Each corner of a driverless warehouse vehicle rolls on a swivel caster, and this piece joins that caster to the welded frame. Taking the swivel axis and the ground as datum, the caster has a 60 mm square plate with four 6 mm screws on a 46 mm square, and the seat's underside must lie 71.5 mm up. The floor plate's top is at 32 mm, with a 108 mm round hole in which the caster swings. A 5 mm side wall stands 32 to 37 mm outboard of the axis and can end at any height above the seat. Half the loaded vehicle, 800 N, may come on one caster, up to 25 mm off its axis. At 300 vehicles a year, 1,200 are needed.

The load has two places to go: down to the floor plate inboard of the hole, and into the side wall outboard. One bent strip reaches both. Its leg stands on the floor plate 56 to 62 mm from the axis, just clear of the 54 mm hole radius, and its top runs out to the wall's outer face, so the wall can stand on it and be welded.

It is 6 mm S235, 96 mm wide, laser-cut and bent once with a 6 mm inside radius. Between leg and wall, 800 N gives 17 N m at the swivel axis. Adding the whole 20 N m from the caster's offset makes 37 N m, or 74 MPa across a row of holes.

The thickness also gives the M6 screws a thread without nuts, so a caster is changed from below. The holes are tapped after welding.

The model, in FreeCAD:

```python
"""Caster seat."""

import math
import FreeCAD as App
import Part
from FreeCAD import Vector

PLATE, WEB = 10, 5  # thicknesses of the floor plate and the side wall
SHIM_T = 1.5
GROUND = 22
FLOOR_Z = GROUND + PLATE  # top of the base plate
FRAME_Y = 195
CASTER_Y = 163
CASTER_H = 70
CASTER_HOLES = [(x, y) for x in (-23, 23) for y in (-23, 23)]
SEAT_L = 96
SEAT_T = 6
SEAT_LEG_Y = 101
SEAT_Z = CASTER_H + SHIM_T

top, inner, outer = SEAT_Z + SEAT_T, SEAT_LEG_Y - CASTER_Y, FRAME_Y + WEB - CASTER_Y

# The section of a bent sheet, with an inside radius of SEAT_T
x = -SEAT_L / 2
bend_y, bend_z = inner + 2 * SEAT_T, top - 2 * SEAT_T
crown = Vector(0, -math.sqrt(0.5), math.sqrt(0.5))
center = Vector(x, bend_y, bend_z)

a = Vector(x, inner, FLOOR_Z)
b = Vector(x, inner, bend_z)
c = Vector(x, bend_y, top)
d = Vector(x, outer, top)
e = Vector(x, outer, SEAT_Z)
f = Vector(x, bend_y, SEAT_Z)
g = Vector(x, inner + SEAT_T, bend_z)
h = Vector(x, inner + SEAT_T, FLOOR_Z)

section = Part.Wire([
    Part.LineSegment(a, b).toShape(),
    Part.Arc(b, center + crown * (2 * SEAT_T), c).toShape(),
    Part.LineSegment(c, d).toShape(),
    Part.LineSegment(d, e).toShape(),
    Part.LineSegment(e, f).toShape(),
    Part.Arc(f, center + crown * SEAT_T, g).toShape(),
    Part.LineSegment(g, h).toShape(),
    Part.LineSegment(h, a).toShape(),
])
seat = Part.Face(section).extrude(Vector(SEAT_L, 0, 0))

for hole_x, hole_y in CASTER_HOLES:
    seat = seat.cut(Part.makeCylinder(6 / 2, SEAT_T + 2, Vector(hole_x, hole_y, SEAT_Z - 1)))  # M6

result = seat
Part.show(result)
```
